A micro servo's output turns an arm 90 degrees each way with 0.22 N m. Heights in mm start at its teeth's underside, which rests on another gear. A 7-tooth pinion, 6.0 away at -0.3 to 3.0, drives it at 23 to 7: module 0.4, shifted out by 0.9, 4.04 over the tips. Above, a 4.9 bore in a 6.8 boss guides it from 3.2 to 5.6 and takes pulls. Two fixed ribs in a 10.1 chamber, between 3.1 and a roof at 4.6, must stop it at 95 degrees each way, their faces 1.3 off the radius. A sensor's shaft enters from below: 1.28 round to 1.8, then 1.15 to 4.2, slit and splayed to grip its bore, with a flat 0.3 from its axis, opposite the pinion at mid-travel. Arms need a 21-tooth spline, 4.8 over 4.3, ending at 8.8, and an M2 screw reaching 3.2 deep. Its end is exposed. Make 500,000 yearly.

Teeth, stop, journal and spline all share one torque path, so I make them one piece: 42CrMo4 moulded from powder, sintered, hardened, and nickel plated because the spline is exposed.

The 23 teeth have a 2.9 mm face and carry 220 / 4.6 = 48 N at stall, before friction. They are shifted in to suit the pinion, and their roots are rounded to 0.24 mm.

The stop lug is 2.6 mm wide and fills two tooth gaps. With 95 degrees of travel each way, those gaps never reach the pinion. It rises 1.5 mm above the teeth, 0.15 mm clear of the bearing boss.

A 6.0 mm collar meets the boss under a pull, after 0.1 mm. The 4.8 mm journal runs on into the 3.0 mm spline, which is bevelled to start the arm.

From below, a 1.3 mm pilot takes the shaft's side load, and a flatted bore above it fits one way only, in line with the lug. The M2 thread is tapped 3.8 mm deep from the top.

CAD program (FreeCAD, mm):

```python
"""Output gear."""

import math
import FreeCAD as App
import Part
from FreeCAD import Vector


class Stage:
    def __init__(self, module, pinion, wheel, shift, pinion_addendum, wheel_addendum, face, wheel_fillet):
        self.module, self.pinion, self.wheel, self.shift = module, pinion, wheel, shift
        self.pinion_addendum, self.wheel_addendum = pinion_addendum, wheel_addendum
        self.face, self.wheel_fillet = face, wheel_fillet


DECK = 15.9  # floor below the gears; this, WHEEL_Z and SPLINE_TOP count from the servo's underside, the solid from its teeth's
LEAD_IN = 0.15
FIT = 0.05  # play of the flatted bore over the shaft's end, on the diameter
STAGES = [
    Stage(0.2, 9, 47, 0.6, 0.85, 1.15, 1.0, 0),
    Stage(0.25, 10, 38, 0.75, 0.8, 1.35, 1.3, 0),
    Stage(0.3, 8, 32, 0.95, 0.65, 1.35, 1.7, 0.18),
    Stage(0.4, 7, 23, 0.9, 0.65, 1.35, 2.9, 0.24),  # flanks: 770 MPa at 0.06 N m, 1470 at the stall of 0.22
]
PRESSURE_ANGLE, TIP_CLEARANCE = 20, 0.2  # the clearance in modules
BACKLASH = 0.015  # off the thickness of each tooth: 0.5 degrees at the output, and about 1.8 more from the bearings
GEAR_GAP = 0.3  # between wheels that pass over each other
WHEEL_Z = [DECK + GEAR_GAP + sum(s.face + GEAR_GAP for s in STAGES[:k]) for k in range(4)]
OUTPUT_Z = WHEEL_Z[3]
GEAR_BORE = {1: 1.2, 2: 1.3, 3: 1.2}
SHAFT_PILOT_L = 1.8
SHAFT_END_D = 1.15
SHAFT_STEP_ROOM = 0.7
SHAFT_FLAT = 0.3
SPLINE_D, SPLINE_ROOT_D, SPLINE_TEETH = 4.8, 4.3, 21
SPLINE_TOP, SPLINE_L = 29.9, 3.0
JOURNAL_D = SPLINE_D
BEARING_BOSS_D = 6.8
COLLAR_D, COLLAR_H = 6.0, 0.2
HORN_SCREW_D = 2
HORN_SCREW_PITCH = 0.4
TAP_DEPTH, TAP_RUN_OUT = 3.8, 0.6
OUTPUT_BORE, OUTPUT_PILOT_L, OUTPUT_KEY_D = GEAR_BORE[2], SHAFT_PILOT_L + SHAFT_STEP_ROOM, SHAFT_END_D + FIT
LUG_W, LUG_R, LUG_H, LUG_GAP = 2.6, 4.7, 1.5, 0.15


def polar(radius, angle):
    return Vector(radius * math.cos(angle), radius * math.sin(angle), 0)


def tooth_flank(module, teeth, shift, root_d, tip_d):
    """One involute flank from its foot to the tip, as (radius, angle from the tooth's middle)."""
    alpha, pitch_r = math.radians(PRESSURE_ANGLE), module * teeth / 2
    base_r = pitch_r * math.cos(alpha)
    thickness = module * (math.pi / 2 + 2 * shift * math.tan(alpha)) - BACKLASH
    start = thickness / (2 * pitch_r) + math.tan(alpha) - alpha
    first, last = (math.sqrt(max((d / 2 / base_r) ** 2 - 1, 0)) for d in (root_d, tip_d))
    rolls = [math.sqrt(first**2 + (last**2 - first**2) * k / 4) for k in range(5)]
    return [(base_r * math.hypot(1, t), start - t + math.atan(t)) for t in rolls]


def toothed(module, teeth, shift, tip_d, mate_addendum, root_fillet):
    """A gear's outline, with a tooth on +X."""
    root_d = module * (teeth + 2 * (shift - mate_addendum - TIP_CLEARANCE))
    flank, pitch = tooth_flank(module, teeth, shift, root_d, tip_d), math.tau / teeth
    foot_r, foot = flank[0]
    spread = math.asin(root_fillet / (root_d / 2 + root_fillet))
    blend_r, toe = (root_d / 2 + root_fillet) * math.cos(spread), foot + spread
    tooth = []
    for side in (-1, 1):
        curve = Part.BSplineCurve()
        curve.interpolate([polar(r, side * a) for r, a in flank])
        tooth.append(curve.toShape())
        tooth.append(Part.LineSegment(polar(blend_r, side * foot), polar(foot_r, side * foot)).toShape())
        centre = polar(root_d / 2 + root_fillet, side * toe)
        middle = centre + polar(root_fillet, side * ((foot + toe) / 2 - 3 * math.pi / 4))
        tooth.append(Part.Arc(polar(blend_r, side * foot), middle, polar(root_d / 2, side * toe)).toShape())
    tooth.append(Part.Arc(*[polar(tip_d / 2, k * flank[-1][1]) for k in (-1, 0, 1)]).toShape())
    tooth.append(Part.Arc(*[polar(root_d / 2, a) for a in (toe, pitch / 2, pitch - toe)]).toShape())
    edges = [edge.rotated(Vector(0, 0, 0), Vector(0, 0, 1), 360 * k / teeth) for k in range(teeth) for edge in tooth]
    return Part.Face(Part.Wire(Part.sortEdges(edges)[0]))


def wheel_diameter(stage):
    return stage.module * (stage.wheel + 2 * (stage.wheel_addendum - stage.shift))


def wheel_teeth(stage):
    return toothed(stage.module, stage.wheel, -stage.shift, wheel_diameter(stage), stage.pinion_addendum, stage.wheel_fillet)


def serration(teeth, root_d, crest_d):
    """Flat crests and roots, a fifth of the pitch wide."""
    pitch = math.tau / teeth
    corners = ((root_d, -0.4), (crest_d, -0.1), (crest_d, 0.1), (root_d, 0.4))
    points = [polar(d / 2, (k + f) * pitch) for k in range(teeth) for d, f in corners]
    return Part.Face(Part.makePolygon(points + points[:1]))


face, top = STAGES[3].face, SPLINE_TOP - OUTPUT_Z
gear = wheel_teeth(STAGES[3]).extrude(Vector(0, 0, face))

# Stop lug: it fills two tooth gaps that never mesh, and rises beside the bearing boss
lug = Part.makeBox(LUG_R, LUG_W, face + LUG_H, Vector(0, -LUG_W / 2, 0))
lug = lug.cut(Part.makeCylinder(BEARING_BOSS_D / 2 + LUG_GAP, LUG_H, Vector(0, 0, face)))

# The collar takes a pull on the horn to the bearing boss; a push goes to the gear below
collar = Part.makeCylinder(COLLAR_D / 2, face + COLLAR_H)

# Journal and spline, with a lead-in for the horn
journal = Part.makeCylinder(JOURNAL_D / 2, top - SPLINE_L)
spline = serration(SPLINE_TEETH, SPLINE_ROOT_D, SPLINE_D)
spline = spline.translated(Vector(0, 0, top - SPLINE_L)).extrude(Vector(0, 0, SPLINE_L))
corner = Part.Face(Part.makePolygon([
    Vector(SPLINE_D / 2 - 2 * LEAD_IN, 0, top),
    Vector(SPLINE_D / 2 + LEAD_IN, 0, top),
    Vector(SPLINE_D / 2 + LEAD_IN, 0, top - 3 * LEAD_IN),
    Vector(SPLINE_D / 2 - 2 * LEAD_IN, 0, top),
]))
spline = spline.cut(corner.revolve(Vector(0, 0, 0), Vector(0, 0, 1), 360))
gear = gear.multiFuse([lug, collar, journal, spline]).removeSplitter()

# Tapped for the horn screw
down = Vector(0, 0, -1)
gear = gear.cut(Part.makeCylinder(HORN_SCREW_D / 2, TAP_DEPTH, Vector(0, 0, top), down))
gear = gear.cut(Part.makeCylinder((HORN_SCREW_D - HORN_SCREW_PITCH) / 2, TAP_DEPTH + TAP_RUN_OUT, Vector(0, 0, top), down))

# It slides onto the potentiometer's shaft one way only, with the flat toward the lug
gear = gear.cut(Part.makeCylinder(OUTPUT_BORE / 2, OUTPUT_PILOT_L))
gear = gear.cut(Part.makeCone(OUTPUT_BORE / 2 + LEAD_IN, OUTPUT_BORE / 2, LEAD_IN))
key_l = top - OUTPUT_PILOT_L - TAP_DEPTH
key = Part.makeCylinder(OUTPUT_KEY_D / 2, key_l, Vector(0, 0, OUTPUT_PILOT_L))
key = key.cut(Part.makeBox(OUTPUT_KEY_D, OUTPUT_KEY_D, key_l, Vector(SHAFT_FLAT, -OUTPUT_KEY_D / 2, OUTPUT_PILOT_L)))
gear = gear.cut(key)

result = gear.removeSplitter()
Part.show(result)
```
